Both ends of a trolley's frame need closing below its floor. One drawing should serve front and rear: 40 a year.

Take the middle of the frame's end tube as zero, x to the side and y up, seen from outside. The tube is 60 mm high and has M5 threads at x ±220, y 0. The floor's underside is at y +30, and its folded edges stand at x ±357. A safety scanner looks through underneath, so keep above y −141.

A rubber bumper on its own 640 mm carrier is screwed on over the plate with the same M5 screws. Its lead goes inward at x −80, y −50. At the rear only, a camera 90 × 25 mm is mounted outside at x −80, y −105. It has two M3 threads 45 mm apart, side by side, and a lead from the middle of its back.

The bumper's carrier takes the bumps. Floors are wet and hosed.

With the bumps taken elsewhere, this is a splash guard and a camera mount, so flat 2 mm sheet is enough. I use 5052, cut by laser and powder-coated.

It measures 704 × 166 mm. That leaves 5 mm to the folded edges at each side, 1 mm under the floor and 4 mm above the scanner's limit. The corners are rounded 6 mm and the edges broken 0.3 mm, since people pass close by.

Two 6 mm holes share the bumper's M5 screws, and their extra width takes up welding errors in the frame. A 16 mm hole passes the bumper's lead. The camera gets a 20 mm hole for its lead and two 3.4 mm holes, screwed from behind. The front plate has these three holes too, and they stay open there. That is the price of one drawing, and they lie low, under the bumper.

The part in build123d (millimetres):

```python
"""End plate."""

from collections import defaultdict
from functools import cache
from build123d import *

SIDES = (-1, 1)
CLEARANCE = {1.6: 1.8, 2.5: 2.9, 3: 3.4, 4: 4.5, 5: 5.5, 6: 6.6, 8: 9, 10: 11}
COARSE_M5 = 6
EDGE_BREAK = 0.3  # on the cut edges of panels and plates
CAMERA_SCREWS = 45
TUBE = (40, 60, 2)
DECK_W = 720
DECK_T = 3
SKIRT_HEIGHT = 170
END_SCREWS = 220
EDGE_LEAD = (-80, -50)
RAIL_CAMERA = (EDGE_LEAD[0], -105)  # on the rear end plate, which leads into a row
PANEL_T = 2


def section(points, lead_in=0.0):
    """Half the section of a round piece from (diameter, z) corners; lead_in chamfers the outer ones."""
    corners = [Vector(d / 2, 0, z) for d, z in points]
    corners = [b for a, b in zip(corners[-1:] + corners, corners) if (b - a).length > 1e-6]
    turn = sum(a.cross(b).Y for a, b in zip(corners, corners[1:] + corners[:1]))
    out = []
    for a, b, c in zip(corners[-1:] + corners, corners, corners[1:] + corners[:1]):
        outer = lead_in and (b - a).cross(c - b).Y * turn > 1e-6 and abs((b - a).dot(c - b)) < 1e-6 and min((b - a).length, (c - b).length) > 2.2 * lead_in and b.X
        out += [b + (a - b).normalized() * lead_in, b + (c - b).normalized() * lead_in] if outer else [b]
    return Face(Wire.make_polygon(out))


def drill(holes):
    """Drills, countersinks and taps the piece in hand."""
    for h in holes:
        mouth = h.tap or h.d
        corners = [(0, 1), (h.sink + 2, 1), (mouth, (mouth - h.sink) / 2)] if h.sink else [(0, 0.2), (mouth, 0.2)]
        corners += [(h.tap, -h.thread), (h.d, -h.thread)] if h.tap else []
        add(h.place * Solid.revolve(section(corners + [(h.d, -h.depth), (0, -h.depth - 0.3 * h.d)]), 360, Axis.Z), mode=Mode.SUBTRACT, clean=False)


def outline(points, plane=Plane.XY, radius=0):
    face = Face(Wire.make_polygon([(x, y, 0) for x, y in points]))
    face = face if face.normal_at().Z > 0 else Face(Wire.make_polygon([(x, y, 0) for x, y in points[::-1]]))
    return plane * (face.fillet_2d(radius, face.vertices()) if radius else face)


def break_edges(sheet, thickness):
    """Breaks the outline and the openings of the sheet in hand, on both faces; holes that a screw's head covers stay square."""
    normals = defaultdict(list)
    for face in sheet.faces():
        for edge in face.edges():
            if abs(edge.length - thickness) > 0.01 and not (edge.is_closed and edge.radius < CLEARANCE[10] / 2):
                normals[edge].append(face.normal_at(edge @ 0.5))
    chamfer([edge for edge, pair in normals.items() if pair[0].dot(pair[-1]) < 0.5], EDGE_BREAK)


def plate(xs, ys, thickness, holes=(), windows=(), radius=2, deburred=False):
    """A flat piece of sheet; windows are (x, y, diameter) or (x, y, width, height)."""
    with BuildPart() as sheet:
        with BuildSketch():
            add(outline([(xs[0], ys[0]), (xs[1], ys[0]), (xs[1], ys[1]), (xs[0], ys[1])], radius=radius))
            for x, y, *size in windows:
                with Locations((x, y)):
                    Circle(size[0] / 2, mode=Mode.SUBTRACT) if len(size) == 1 else RectangleRounded(*size, 1, mode=Mode.SUBTRACT)
        extrude(amount=thickness)
        if deburred:
            break_edges(sheet, thickness)
        drill(holes)
    return sheet.part


def centred(size):
    return -size / 2, size / 2


RAIL_CAMERA_SCREWS = [(RAIL_CAMERA[0] + x, RAIL_CAMERA[1]) for x in centred(CAMERA_SCREWS)]


@cache
def make_end_plate():
    return plate(centred(DECK_W - 16), (TUBE[1] / 2 + DECK_T - SKIRT_HEIGHT, TUBE[1] / 2 - 1), PANEL_T, radius=6, deburred=True,
                 windows=[(side * END_SCREWS, 0, COARSE_M5) for side in SIDES] + [(*EDGE_LEAD, 16), (*RAIL_CAMERA, 20)] + [(*p, CLEARANCE[3]) for p in RAIL_CAMERA_SCREWS])


result = make_end_plate()
```
